Design the head of a forklift's lift cylinder: it guides and seals a chromed 60 mm rod at up to 170 bar and stops the piston at the end of its stroke with 48 kN. Its datum is the top face of the cylinder's collar, 110 mm across, which has a 71 mm bore, 40 mm deep to the barrel, four M8 threads on a 90 mm circle, and a bleed hole 32 mm down. It takes a rod seal of 60 × 70 × 8 mm, a wiper of 60 × 70 × 7 mm and an O-ring of 3 mm cord; the piston meets it with a ring from 61 to 66 mm in diameter, and 300 are needed a year.

I let the gland itself be the rod's bearing. Spheroidal cast iron runs well against chrome in oil, so the 60.1 mm bore needs no bush. About 45 mm of it lies below the rod seal, where it is oiled.

The spigot is 40 mm long and 70.9 mm in diameter, close in the collar, so little gap is left for the O-ring to creep into. The O-ring's groove is 4 mm wide and leaves 2.4 mm for the 3 mm cord, a squeeze of 20%. About 3 mm of iron remains between groove and bore.

The lowest 14 mm is relieved to 69 mm. Air can reach the bleed hole through that gap. The piston stops on this end face: 48 kN on a ring from 61 to 66 mm is about 100 MPa of compression, which iron bears easily. The weaker place is the 6 mm of iron under the rod seal's groove, where this load crosses from the spigot to the flange: about 36 MPa in shear and, with a lever of some 3 mm, about 110 MPa in bending. Grey iron won't do here: it is brittle, the piston strikes it, and even EN-GJL-250 has only about 195 MPa of tensile strength in a wall of 25 mm. The gland must be of spheroidal iron EN-GJS-500-7, which is ductile and yields at about 300 MPa, 2.7 times the bending stress.

The flange is 30 mm thick and holds the rod seal's groove, with the wiper's pocket open at the top. All diameters are turned; four 9 mm holes are drilled.

The part in build123d (millimetres):

```python
"""Main gland."""

import math
from build123d import *

UP = (0, 0, 1)
CLEAR = {3: 3.4, 4: 4.5, 5: 5.5, 6: 6.6, 8: 9, 10: 11, 12: 13.5, 16: 17.5, 20: 22}  # ISO 273 medium


def pair(size, middle=0):
    return (middle + size, middle - size)


def ring(radius, count, start=0, centre=(0, 0)):
    turns = [math.radians(start + 360 * k / count) for k in range(count)]
    return [(centre[0] + radius * math.cos(a), centre[1] + radius * math.sin(a)) for a in turns]


MAIN_CYLINDER, FREE_CYLINDER = (70, 80, 60, 110, 16), (104, 120, 90, 148, 22)
GLAND_SPIGOT = 40
GLAND_H = 30
CUT = Mode.SUBTRACT


def outline(*corners, mode=Mode.ADD):
    """A closed outline in the open sketch; a third number rounds that corner."""
    face = Face(Wire.make_polygon([c[:2] for c in corners]))
    face = face if face.normal_at().Z > 0 else -face
    for u, v, radius in (c for c in corners if len(c) == 3 and c[2]):
        face = face.fillet_2d(radius, [face.vertices().sort_by_distance((u, v, 0))[0]])
    add(face, mode=mode)


def boss(points, way, d, length, mode=Mode.ADD):
    """Cylinders that start at points and run along way."""
    add([Solid.make_cylinder(d / 2, length, Plane(p, z_dir=way)) for p in points], mode=mode)


def turned(*corners, mode=Mode.ADD):
    """A profile of (radius, z) corners revolved about z."""
    with BuildSketch(Plane.XZ) as profile:
        outline(*corners)
    revolve(profile.sketch, Axis.Z, mode=mode)


def sleeve(bore, d, z0, z1, edge=0, mode=Mode.ADD):
    """A ring about z, its edges chamfered."""
    a, b = bore / 2, d / 2
    inner = [(a + edge, z1), (a, z1 - edge), (a, z0 + edge), (a + edge, z0)] if bore else [(0, z1), (0, z0)]
    corners = [(b - edge, z0), (b, z0 + edge), (b, z1 - edge), (b - edge, z1), *inner]
    turned(*dict.fromkeys(corners), mode=mode)


def at_z(z, points):
    return [(x, y, z) for x, y in points]


O_RING_Z = -14
O_RING_GROOVE = (2.4, 4)
ROD_SEAL_Z = 6
ROD_SEAL = (5, 8)
WIPER_H = 7


def gland_bolts(size):
    count = 8 if size == FREE_CYLINDER else 4
    return ring((size[0] + size[3]) // 4, count, 180 / count)


def gland_seat(size):
    """The radius of the collar's bore, a little wider than the barrel's."""
    return size[0] / 2 + 0.5


size = MAIN_CYLINDER

hole, seat, r, pocket, low = size[2] / 2 + 0.05, gland_seat(size), size[3] / 2, size[2] / 2 + ROD_SEAL[0], -GLAND_SPIGOT
spigot, nose, floor, (upper, lower) = seat - 0.05, seat - 1, seat - O_RING_GROOVE[0], pair(O_RING_GROOVE[1] / 2, O_RING_Z)
with BuildPart() as part:
    turned((hole + 0.5, low), (nose - 0.5, low), (nose, low + 0.5), (nose, low + 14), (spigot, low + 16), (spigot, lower), (floor, lower), (floor, upper), (spigot, upper), (spigot, 0),
           (r, 0), (r, GLAND_H - 1), (r - 1, GLAND_H), (pocket, GLAND_H), (pocket, GLAND_H - WIPER_H), (hole, GLAND_H - WIPER_H), (hole, low + 0.5))
    sleeve(0, 2 * pocket, ROD_SEAL_Z, ROD_SEAL_Z + ROD_SEAL[1], mode=CUT)
    boss(at_z(0, gland_bolts(size)), UP, CLEAR[8], GLAND_H, CUT)

result = part.part
```
